Each landing leg of a 15.8 kg drone is a carbon strut, 20 mm outside, that leans 32° from upright and stands at a right angle on the middle of an 18 mm carbon skid; this part joins the two for good. From the point where their axes cross, the skid runs straight through, the strut's end lies 11 mm up its own axis, and the ground is 12.5 mm below. A hard landing pushes up with 230 N, at worst on the skid's heel 160 mm away, in wet grass, grit and frost; 16,000 are needed a year.

The heel landing decides it. Split along the leaning strut, 230 N at 160 mm bends the strut's socket with 31 N m and twists it with 20 N m.

I mould it in glass-filled nylon, parted through both axes, with three slides for the bores, and bond the tubes in. The strut's socket is 27 mm deep. The bending presses its mouth with about 6 × 31,000 / (20 × 27²) = 13 MPa, which the wall there must carry as hoop tension. Wet, this nylon breaks near 100 MPa, and near half that across the weld line that the melt leaves along the socket. A 1.6 mm wall would carry some 80 MPa and split, so the wall grows from 3 mm at the skid's sleeve to 4 mm at the mouth, where the tension is some 32 MPa. The weak place is now the skid's sleeve. The heel's full 37 N m presses its mouths with about 6 × 36,800 / (18 × 48²) = 5.3 MPa, and the wall there is only 1.2 mm, so it carries some 39 MPa of hoop tension, again across a weld line. Where the socket meets the skid's sleeve, the bending puts 28 MPa on its wall. A sharp corner would more than triple that, past 84 MPa; the 2 mm fillet there about doubles it, to 56 MPa. The socket and the sleeve still have to be load-tested wet. The twist puts only 1.2 MPa on the glue.

The bores taper by the slides' draft. The glue gap is 0.075 mm deep inside and grows toward the mouths, so the tubes locate at the inner ends and a jig must hold the angle. The skid's sleeve is 48 mm long and swells to 24.9 mm in the middle, where the strut's load arrives. That only just clears hard ground, so it will scuff.

The part in CadQuery (millimetres):

```python
"""Tee."""

import math
import cadquery as cq

DRAFT = 0.7
GLUE = 0.15
SKID_D = 18
STRUT_D = 20
TEE = (48, 38, 2.2)


def tan(degrees):
    return math.tan(math.radians(degrees))


def outline(plane, corners):
    """A closed profile through corners (x, y); a corner (x, y, r) is rounded by r."""
    profile = cq.Workplane(plane).moveTo(*corners[0])
    for before, (x, y, *radius), after in zip(corners, corners[1:], corners[2:] + corners[:1]):
        if not radius:
            profile = profile.lineTo(x, y)
            continue
        r, here = radius[0], cq.Vector(x, y)
        u = (cq.Vector(*before[:2]) - here).normalized()
        v = (cq.Vector(*after[:2]) - here).normalized()
        half = u.getAngle(v) / 2
        start = here + u * (r / math.tan(half))
        middle = here + (u + v).normalized() * (r / math.sin(half) - r)
        end = here + v * (r / math.tan(half))
        profile = profile.lineTo(start.x, start.y).threePointArc((middle.x, middle.y), (end.x, end.y))
    return profile.close()


def turned(plane, corners):
    """A profile of (radius, height) revolved about the plane's y axis."""
    return outline(plane, corners).revolve(360, (0, 0, 0), (0, 1, 0))


def tee_bores():
    long, high, _ = TEE
    r, reach = (SKID_D + GLUE) / 2, long / 2 + 1
    mouth = r + reach * tan(DRAFT)
    skid = turned("XY", [(0, -reach), (mouth, -reach), (r, 0), (mouth, reach), (0, reach)])
    deep = high + 1 - SKID_D / 2 - 2
    r, top = (STRUT_D + GLUE) / 2, high + 1
    strut = turned("XZ", [(0, top - deep), (r, top - deep), (r + deep * tan(DRAFT), top), (0, top)])
    return skid, strut


long, high, wall = TEE
a, b = SKID_D / 2 + wall, STRUT_D / 2 + wall
sleeve = turned("XY", [(0, -long / 2), (a - 0.6, -long / 2, 0.6), (a + 1.5, 0, 60), (a - 0.6, long / 2, 0.6), (0, long / 2)])
socket = turned("XZ", [(0, 0), (b - 0.4, 0), (b + 1.3, 16, 20), (b + 2.2, high, 0.6), (0, high)])  # its wall grows to 4 at the mouth, where the strut presses

bodies = (sleeve.solids().val(), socket.solids().val())
tee = (
    sleeve.union(socket)
    .edges()
    .filter(lambda e: all(s.isInside(e.positionAt(0.5), 0.01) for s in bodies))
    .fillet(2)  # the corner where they meet
)
for bore in tee_bores():
    tee = tee.cut(bore)

result = tee
```
